Both sides of a robot's forearm are open, so that a belt drive on the left and a coil of cables on the right can be fitted. One design should close either side. The datum is the wrist axis on the flat side face; X points to the tool.

- The face ends in a 45 mm radius round the datum, is about 96 mm high from X = -81 to X = -150, is narrowed by chamfers to 83 mm at X = -175, and runs back to X = -180.
- M3 threads, 7 mm deep, lie at (-163, ±42.5), (-83, ±42), (-2, ±39.5) and (39.5, 0).
- Left: two pulleys, 26 mm in diameter, stand 9 mm out of the face at X = 0 and X = -144. The rear one shifts ±1.5 mm in X.
- Right: the cables and their tie stand out 8 mm.
- Provide a flat place for a name plate up to 90 × 35 mm with round ends, located by two pins at (-34, ±10).
- Dry air; 300 a year.

The turning pulleys decide the height. They stand 9 mm out, and I want a little over 2 mm above them, so the ceiling is at 11.3 mm and the crown at 14.5 mm. The crown curves down toward the rear end, so I also cut a pocket there. It keeps 2.3 mm round the rear pulley's flanges over all of its 3 mm travel. The cables on the other side need less, so the same cover fits both.

PA12 powder printing suits this shape: a thin dome with local pockets, and no mould to pay for.

The outline is 224 mm long and up to 96 mm high. It stays just inside the forearm's face, except at the two rear corners, where it hangs about 3 mm over the chamfers; in dry air the gap under that edge does no harm. Seven screws sit 4 mm above the base in recesses 8 mm wide, open to the rim.

For the name plate, a ramp 94 × 38 mm rises at 1.6° from the crown to 17 mm, with two 2 mm holes for its pins.

CAD program (build123d, mm):

```python
"""Forearm cover. z = 0 is the forearm's side face. The wrist axis, J5, is at x = 365, so the brief's X is x - 365."""

import math
from collections import namedtuple
from build123d import *

FOREARM = 365  # x of the wrist axis
FORE, AFT, LEFT, RIGHT, UP, DOWN = (Vector(v) for v in ((1, 0, 0), (-1, 0, 0), (0, 1, 0), (0, -1, 0), (0, 0, 1), (0, 0, -1)))
BELOW = (Align.CENTER, Align.CENTER, Align.MAX)
COVER_WALL = 3
CLEARANCE = {3: 3.4, 4: 4.5, 5: 5.5, 6: 6.6, 8: 9}
HEAD = {2.5: (4.5, 2), 3: (5.5, 2.5), 4: (7, 3), 5: (8.5, 4), 6: (10, 5), 8: (13, 6)}  # ISO 4762: head, key
Belt = namedtuple("Belt", "pitch width teeth motor gear")  # teeth of belt, motor pulley and reducer pulley
BELTS = {"J1": Belt(5, 9, 66, 32, 40), "J4": Belt(3, 6, 94, 30, 40), "J5": Belt(3, 6, 120, 24, 24)}
Tooth = namedtuple("Tooth", "land back groove depth tip")
TOOTH = {5: Tooth(0.57, 1.17, 3.175, 2.2, 0.5), 3: Tooth(0.38, 0.8, 1.984, 1.4, 0.3)}  # HTD 5M and 3M
PULLEY_FLANGE = 1
FOREARM_SIDE = 62
SIDE_COVER = [(201, -36, 12), (284, 0, 47.6), (FOREARM, 0, 44.8), (284, 0, 47.6), (201, 36, 12), (222, 0, 36)]
SIDE_CROWN = [(0, 0), (3, 0.4), (5, 3), (7.5, 8), (12.5, 15), (14.5, 22)]  # height, inset
SIDE_SCREWS = [(202, 42.5), (202, -42.5), (282, 42), (282, -42), (363, 39.5), (363, -39.5), (404.5, 0)]
J5_BELT_Y = 66.5
J5_TRAVEL, PULLEY_GAP = 3, 2.3  # of the motor in its slots; between the J5 pulleys and the cover


def level(z):
    return Plane.XY.offset(z)


def facing(at, out):
    """A place whose z points along out."""
    return Location(Plane(at, LEFT if abs(out.X) > 0.5 else FORE, out))


def on(plane, points):
    return [plane.from_local_coords((p[0], p[1], 0)) for p in points]


def contour(circles, inset=0.0):
    """The outline that runs anticlockwise round circles (x, y, r) in arcs and tangents; a negative r is a hollow."""
    circles = [(Vector(x, y), r - inset) for x, y, r in circles]
    pairs = list(zip(circles, circles[1:] + circles[:1]))
    normals = [math.atan2((b - a).Y, (b - a).X) - math.acos((r - s) / (b - a).length) for (a, r), (b, s) in pairs]
    edges = []
    for ((a, r), (b, s)), before, after in zip(pairs, normals[-1:] + normals, normals):
        sweep = (after - before) % math.tau if r > 0 else -((before - after) % math.tau)
        ways = [Vector(math.cos(t), math.sin(t)) for t in (before, before + sweep / 2, after)]
        edges += [Edge.make_three_point_arc(*(a + w * r for w in ways)), Edge.make_line(a + ways[2] * r, b + ways[2] * s)]
    return Face(Wire(edges))


def eased(rows, count):
    """Rows at even steps of their first column, on curves that pass through the given ones without overshoot."""
    rates = [[(v - u) / (b[0] - a[0]) for u, v in zip(a, b)] for a, b in zip(rows, rows[1:])]
    slopes = [rates[0], *([2 * p * q / (p + q) if p * q > 0 else 0 for p, q in zip(a, b)] for a, b in zip(rates, rates[1:])), rates[-1]]
    out = []
    for i in range(count):
        s = rows[0][0] + (rows[-1][0] - rows[0][0]) * i / (count - 1)
        k = max(j for j in range(len(rows) - 1) if rows[j][0] <= s)
        h = rows[k + 1][0] - rows[k][0]
        t = (s - rows[k][0]) / h
        out.append([(1 + 2 * t) * (1 - t) ** 2 * a + t * (1 - t) ** 2 * h * p + t * t * (3 - 2 * t) * b + t * t * (t - 1) * h * q
                    for a, b, p, q in zip(rows[k], rows[k + 1], slopes[k], slopes[k + 1])])
    return out


def lofted(sections, ruled=False):
    return Solid.make_loft([s.outer_wire() for s in sections], ruled)


def upright(outline, z0, z1):
    """A plan, extruded from z0 to z1."""
    return Solid.extrude(level(z0) * outline, UP * (z1 - z0))


def cut(*solids):
    add(list(solids), mode=Mode.SUBTRACT)


def holes(spots, out, d, depth):
    """Plain holes in a printed, laser-cut or bought piece."""
    with Locations(*(facing(spot, out) for spot in spots)):
        Cylinder(d / 2, depth, align=BELOW, mode=Mode.SUBTRACT)


def belt_centres(belt):
    """Distance between the two pulleys' axes."""
    r1, r2, c = belt.gear * belt.pitch / math.tau, belt.motor * belt.pitch / math.tau, 100
    for _ in range(20):
        a = math.asin((r1 - r2) / c)
        c = (belt.pitch * belt.teeth - r1 * (math.pi + 2 * a) - r2 * (math.pi - 2 * a)) / (2 * math.cos(a))
    return c


J1_CENTRES, J4_CENTRES, J5_CENTRES = (belt_centres(b) for b in BELTS.values())
J5_MOTOR_X = FOREARM - J5_CENTRES


def dished(outline, crown, screws, m, seat):
    """A domed cover on z = 0: outline(inset) at each height of its crown, hollowed, with a sunk boss at each screw, whose recess is open to the rim."""
    run = [sum(math.dist(a, b) for a, b in zip(crown[:k], crown[1:])) for k in range(len(crown))]
    rows = [row[1:] for row in eased([(s, *point) for s, point in zip(run, crown)], 20)]
    rim = outline(0).outer_wire()
    outward_ = [(spot, (rim.closest_points(spot)[0] - spot).normalized()) for spot in on(level(0), screws)]

    def notches(width, floor):
        return [upright(contour([(*tuple(spot + out * k)[:2], width / 2) for k in (0, 12)]), floor, 40) for spot, out in outward_]
    with BuildPart() as room:
        add(lofted([level(z - COVER_WALL - 0.2) * outline(inset + COVER_WALL / 2) for z, inset in rows]))
        cut(*notches(HEAD[m][0] + 6, -5))
    with BuildPart() as cover:
        add(lofted([level(z) * outline(inset) for z, inset in rows]))
        cut(room.part)
        cut(*notches(HEAD[m][0] + 2.5, seat))
        holes(on(level(0), screws), DOWN, CLEARANCE[m], 40)
    return cover.part


def tip_radius(belt, teeth):
    return teeth * belt.pitch / math.tau - TOOTH[belt.pitch].land


def tooth_face(belt):
    return belt.width + (2 if belt.pitch == 5 else 1)


top = SIDE_CROWN[-1][0]

def outline(inset):  # the two rear corners stay round
    return contour([(x + 0.7 * inset, z - math.copysign(0.7 * inset, z), r + 0.7 * inset) if z else (x, z, r) for x, z, r in SIDE_COVER], inset)
with BuildPart() as cover:
    add(dished(outline, SIDE_CROWN, SIDE_SCREWS, 3, 4))
    add(Pos(343, 0, top + 2.5) * Rot(0, -1.6, 0) * upright(contour([(-75, 0, 19), (-19, 0, 19)]), -2.8, 0))  # the name plate's ramp
    holes(on(level(top + 3), [(331, 10), (331, -10)]), UP, 2, 4)
    belt = BELTS["J5"]
    reach, face = tip_radius(belt, belt.motor) + 2 + PULLEY_GAP, J5_BELT_Y + tooth_face(belt) / 2 + PULLEY_FLANGE - FOREARM_SIDE
    cut(upright(contour([(J5_MOTOR_X + way * J5_TRAVEL / 2, 0, reach) for way in (-1, 1)]), 0, face + PULLEY_GAP))  # room for the J5 motor's pulley

result = cover.part
```
